Inside a rotary table's end cover, a lid must close two air channels and let air through only at their ends. Coordinates are from a point 0.2 mm below the middle of the cover's base edge, x across, y up. Each channel joins an air passage, at (±23, 30), to the opposite one of two cylinder bores, centred on (±15, 16); the longer runs from (-23, 30) by (-19.5, 12) to (15, 12). Openings of 3 mm are needed at (23, 30), (-11, 22), (-23, 30) and (15, 12). The lid drops into a recess with radius 11 round (±15, 16), straight across between those, radius 4.8 round (±23, 30), and radius 3.2 round M2 threads at (-8, 5.3) and (±16, 28.4). Inside corners are 1.5. A rubber seal below stands 0.4 mm proud and must stay squeezed while 0.6 MPa in the longer channel lifts the lid with up to 230 N. Another seal lies on top. The recess is 3.6 mm deep, drafted 3.5 degrees; the upper seal needs 1.6. It is fitted by hand and mustn't go in upside down. 20,000 a year.

A flat part with seven holes, at this volume, is a stamping. I use 5052-H32 sheet, 2 mm thick, the full depth that the upper seal leaves. Thickness is what counts here, because a thin plate would bow between its screws and let the lower seal go slack. By estimate it lifts less than 0.1 mm of the 0.4 squeeze, still to be tested.

The four air holes are 3 mm and the three screw holes 2.2 mm, so none is smaller than the sheet is thick and all can be pierced. The three screws share 230 N unevenly, because the longer channel lies off their middle: by moments about 130 N falls on the lower one, 80 N on the one at (-16, 28.4) and 20 N on the one at (16, 28.4). On an M2 thread's 2.07 mm², 130 N is 63 MPa, which is little for a steel screw.

The outline is drawn 0.35 mm inside the recess's. The draft takes most of that, and about 0.1 mm of play is left at the floor. The lobe at the lower screw is 8 mm off centre: turned over, it lands on solid metal and the plate won't drop in. After blanking, the plate is tumbled to take off the burrs, which would cut the rubber.

The part in FreeCAD (millimetres):

```python
"""Crossover plate."""

from math import acos, degrees, sqrt

import FreeCAD as App
import Part
from FreeCAD import Vector

CLEARANCE_D = {2: 2.2, 4: 4.5, 5: 5.5}  # ISO 273
BORE_Y = 15
BORE_Z = 16
PORT_Y, PORT_Z = 23, 30
PASSAGE_D = 3  # the four air holes
POCKET_R, POCKET_TIP_R = 11, 4.8  # the recess, round bore and passage
CORE_R = 1.5
PLATE_T, PLATE_PLAY, PLATE_LOBE_R = 2, 0.35, 3.2
PLATE_THREAD = 2
UPPER_PLATE_SCREW = (16, 28.4)  # one beside each passage, where the air in the channel lifts the plate off its seal
LOWER_PLATE_SCREW = (-8, 5.3)  # beside the long channel; turned over, the plate's lobe doesn't enter its pocket
CHANNELS = [[(PORT_Y, PORT_Z), (21.5, 22), (-11, 22)],
            [(-PORT_Y, PORT_Z), (-19.5, 12), (BORE_Y, 12)]]  # each passage to the opposite bore


def pair(y, z):
    return [(-y, z), (y, z)]


PLATE_SCREWS = [LOWER_PLATE_SCREW, *pair(*UPPER_PLATE_SCREW)]
PLATE_HOLES = [end for way in CHANNELS for end in (way[0], way[-1])]


def line(start, end):
    return Part.LineSegment(start, end).toShape()


def arc(centre, radius, start, end):
    """The shorter arc between two unit directions from its centre."""
    middle = (start + end).normalize()
    return Part.Arc(centre + start * radius, centre + middle * radius, centre + end * radius).toShape()


def lobe(screw, bore, out, inset=0.0):
    """A screw's lobe on the straight side that faces out, and the two ends where it runs into that side."""
    centre = Vector(*screw, 0)
    radius, core = PLATE_LOBE_R - inset, CORE_R + inset
    depth = POCKET_R - inset - (centre - bore).dot(out)
    foot = centre + out * depth
    reach = Vector(-out.y, out.x, 0) * sqrt((radius + core) ** 2 - (depth + core) ** 2)
    ends = [foot - reach, foot + reach]
    corners, touches = [], []
    for end in ends:  # rounds the inside corners
        core_centre = end + out * core
        toward = (core_centre - centre).normalize()
        touches.append(centre + toward * radius)
        corners.append(arc(core_centre, core, out * -1, toward * -1))
    round_screw = Part.Arc(touches[0], centre + out * radius, touches[1]).toShape()
    return [corners[0], round_screw, corners[1]], ends


def plate_outline(inset=0.0):
    bore, tip = Vector(BORE_Y, BORE_Z, 0), Vector(PORT_Y, PORT_Z, 0)
    up, down = Vector(0, 1, 0), Vector(0, -1, 0)
    large, small, core = POCKET_R - inset, POCKET_TIP_R - inset, CORE_R + inset
    way = (tip - bore).normalize()
    spread = degrees(acos((large - small) / (tip - bore).Length))
    left = App.Rotation(Vector(0, 0, 1), spread).multVec(way)
    right = App.Rotation(Vector(0, 0, 1), -spread).multVec(way)

    # one side, from below the bore round the air passage to the top edge
    upper_lobe, upper_ends = lobe(UPPER_PLATE_SCREW, bore, left, inset)
    corner = bore + Vector((large + core) * (1 - left.y) / left.x, large + core, 0)
    side = [
        arc(bore, large, down, right),
        line(bore + right * large, tip + right * small),
        Part.Arc(tip + right * small, tip + way * small, tip + left * small).toShape(),
        line(tip + left * small, upper_ends[0]),
        *upper_lobe,
        line(upper_ends[1], corner - left * core),
        arc(corner, core, left * -1, down),
    ]
    other_side = [edge.mirror(Vector(0, 0, 0), Vector(1, 0, 0)) for edge in reversed(side)]

    top = corner - up * core
    bottom = bore + down * large
    lower_lobe, lower_ends = lobe(LOWER_PLATE_SCREW, bore, down, inset)
    return Part.Face(Part.Wire([
        *side,
        line(top, Vector(-top.x, top.y, 0)),
        *other_side,
        line(Vector(-bottom.x, bottom.y, 0), lower_ends[0]),
        *lower_lobe,
        line(lower_ends[1], bottom),
    ]))


plate = plate_outline(PLATE_PLAY).extrude(Vector(0, 0, PLATE_T))
holes = [Part.makeCylinder(PASSAGE_D / 2, PLATE_T + 2, Vector(y, z, -1)) for y, z in PLATE_HOLES]
holes += [Part.makeCylinder(CLEARANCE_D[PLATE_THREAD] / 2, PLATE_T + 2, Vector(y, z, -1))
          for y, z in PLATE_SCREWS]

result = plate.cut(holes)
Part.show(result)
```
